- Hollow shaft that carries the roll drive through a robot's forearm, from a gear at the elbow to a reducer near the wrist.
- Datum: rear face of its ball bearing (50 x 80 x 16 mm), positive toward the wrist.
- Gear hub: 48 mm bore from -47 to 0, keyed 5 x 5 x 16, pressed on. It clamps the bearing from behind.
- Reducer input: 48 mm keyed bore from 695 to 736 mm. The shaft must float there.
- Two lip seals for a 55 mm track, at 22 to 30 mm and at 673 to 681 mm. Both slide on from the wrist end.
- A second shaft, 36 mm across, spins inside at another speed.
- 36 N m at peak, 2,600 rpm.
- Grease at both ends; 1,200 a year.

Torque hardly matters: 36 N m gives about 2 MPa in the tube. The neighbours and the seals shape this shaft. The 40 mm bore leaves 2 mm all round the inner shaft.

At 2,600 rpm a 55 mm track runs at 7.5 m/s, which needs a hard, ground surface. I take 42CrMo4 tube, turn it and nitride it, because nitriding distorts a 780 mm tube far less than quenching would. The two tracks are ground. Between them the shaft drops to 51 mm, and 20° ramps lead up to each track, so a seal lip pushed on from the wrist end meets no sharp step.

A shoulder at 16 mm locates the bearing. The gear's seat is 48.04 mm for a press fit; the front end is 47.96 mm and stops 2 mm short of the reducer's step, so it can float. The weak spot is under the keyways, where 1 mm of wall is left.

CAD program (FreeCAD, mm):

```python
"""J4 shaft, the roll drive's: z runs toward the wrist, and the bearing's rear face, the brief's datum, is at z = 250."""

import math
import FreeCAD as App
import Part
from FreeCAD import Vector

LEAD = 0.5  # lead-in chamfer
SEAL_RAMP = 20  # degrees of the lead-in to a lip seal's track, DIN 3760
PLAY = 0.04  # off a pilot or shaft that slides in
TIGHT = 0.01  # interference of a bearing's seat (k5, N7) and of a dowel (m6)
PRESS = 0.04  # of a pressed hub or pin
KEY_W = 5
KEY_L = 16
KEY_SUNK = 3
KEY_SEAT = KEY_W - 0.02  # a shaft's keyway, P9


def turn(profile):
    """Revolves a profile of (radius, height) about the Z axis."""
    points = [Vector(r, 0, z) for r, z in profile]
    face = Part.Face(Part.makePolygon(points + points[:1]))
    return face.revolve(Vector(0, 0, 0), Vector(0, 0, 1), 360)


def key_seat(d, middle):
    """A round-ended keyway on the +X side of a shaft."""
    x, r = d / 2 - KEY_SUNK, KEY_SEAT / 2
    low, high = middle - KEY_L / 2 + r, middle + KEY_L / 2 - r
    a, b = Vector(x, -r, low), Vector(x, r, low)
    c, e = Vector(x, r, high), Vector(x, -r, high)
    wire = Part.Wire([
        Part.Arc(a, Vector(x, 0, low - r), b).toShape(),
        Part.LineSegment(b, c).toShape(),
        Part.Arc(c, Vector(x, 0, high + r), e).toShape(),
        Part.LineSegment(e, a).toShape(),
    ])
    return Part.Face(wire).extrude(Vector(KEY_SUNK + 1, 0, 0))


SHAFT_BEARING_X = 250
SHAFT_SEAL = (55, 72, 8)
SEAL_RAMPS = (290, 912, 944)  # the outer shaft is relieved between its two tracks: a seal touches only their ground lands and ramps on its way
SHAFT_KEYS = [(48, 228), (48, 965)]

start, end = 204, 984
hub_r = (48 + PRESS) / 2
bearing_r = (50 + TIGHT) / 2
seal_r = SHAFT_SEAL[0] / 2
relief_r = 51 / 2
pilot_r = (48 - PLAY) / 2
bore_r = 40 / 2
bearing_low, bearing_high = SHAFT_BEARING_X + 1, SHAFT_BEARING_X + 16
slope = math.tan(math.radians(SEAL_RAMP))

shaft = turn([
    (hub_r - LEAD, start),
    (hub_r, start + LEAD),
    (hub_r, bearing_low),
    (bearing_r - LEAD, bearing_low),
    (bearing_r, bearing_low + LEAD),
    (bearing_r, bearing_high),
    (seal_r - LEAD, bearing_high),
    (seal_r, bearing_high + LEAD),
    (seal_r, SEAL_RAMPS[0] - (seal_r - relief_r) / slope),
    (relief_r, SEAL_RAMPS[0]),
    (relief_r, SEAL_RAMPS[1]),
    (seal_r, SEAL_RAMPS[1] + (seal_r - relief_r) / slope),
    (seal_r, SEAL_RAMPS[2] - (seal_r - pilot_r) / slope),
    (pilot_r, SEAL_RAMPS[2]),
    (pilot_r, end - LEAD),
    (pilot_r - LEAD, end),
    (bore_r + LEAD, end),
    (bore_r, end - LEAD),
    (bore_r, start + LEAD),
    (bore_r + LEAD, start),
])
for key in SHAFT_KEYS:
    shaft = shaft.cut(key_seat(*key))

result = shaft
Part.show(result)
```
